To lock a plane's swinging fence, a pin slides upright through two lugs with 4.00 mm holes: measured up from the soles, the lower lug spans 0 to 4.5 mm and the upper 13.8 to 18 mm. Its tip drops into a hole 4.0 mm wide and 7.8 mm deep in the fence, whose top lies 0.7 mm below the soles, and must leave it entirely within a 3.5 mm lift by two fingers; a DIN 6799 clip of size 3.2, 0.6 mm thick, rests on the lower lug and carries a loose collar and a spring that pushes down with up to 9.5 N. The fence loads the tip with 41 N sideways, a knob 22.5 mm across at its foot stands 19.4 mm away, centre to centre, and the yearly need is 2,000.

At 3.98 mm the pin slides in its lugs with 0.02 mm of play, which keeps the fence's shake small. The tip enters the fence by 2.5 mm, so a 3.5 mm lift leaves 1 mm to spare. Its edge is rounded by 0.8 mm to find the hole. The side load is small: 41 N about 2 mm below the lug bends the pin to some 13 MPa.

The clip's groove is 3.2 mm across and 0.65 mm wide, level with the top of the lower lug, so the clip sets the resting height. The neck under the button therefore stops 0.2 mm above the upper lug.

The button is 9 mm across, with 3.9 mm beneath it for fingertips, and clears the knob's foot by about 3.7 mm. Free-cutting steel, turned from bar in two chuckings and blackened, suits so light a duty.

The model, in CadQuery:

```python
"""Latch pin."""

import cadquery as cq

SOLE = 18.5
PAD_Z = SOLE - 0.7
GAP_Z0 = 23
SEAT_Z = 36.5
RUN = 0.02  # play of the pin in its lugs, taken off the shaft
PIN_D = 4
PIN_TIP = 2.5
PIN_NOSE = 0.8
PIN_Z = PAD_Z - PIN_TIP
BUTTON_D, BUTTON_T, BUTTON_DOME, BUTTON_Z, NECK_D, NECK_Z = 9, 1.6, 0.5, 42, 6, SEAT_Z + 0.2
CLIP_GROOVE_D = 3.2
CLIP_GROOVE_W = 0.65


def dome(radius, height):
    """The radius of a dome of that height."""
    return (radius ** 2 + height ** 2) / (2 * height)


def latch_pin_profile():
    """z = 0 is its tip."""
    r, top, button = (PIN_D - RUN) / 2, BUTTON_Z - PIN_Z, BUTTON_D / 2
    neck, root, z0 = NECK_Z - PIN_Z, CLIP_GROOVE_D / 2, GAP_Z0 - PIN_Z
    z1 = z0 + CLIP_GROOVE_W
    return (
        cq.Workplane("XZ")
        .moveTo(0, 0)
        .lineTo(r - PIN_NOSE, 0)
        .radiusArc((r, PIN_NOSE), -PIN_NOSE)
        .lineTo(r, z0)
        .lineTo(root, z0)
        .lineTo(root, z1)
        .lineTo(r, z1)
        .lineTo(r, neck)
        .lineTo(NECK_D / 2, neck)
        .lineTo(NECK_D / 2, top - BUTTON_T)
        .lineTo(button, top - BUTTON_T)
        .lineTo(button, top - BUTTON_DOME)
        .radiusArc((0, top), -dome(button, BUTTON_DOME))
        .close()
    )


result = latch_pin_profile().revolve(360, (0, 0, 0), (0, 1, 0))
```
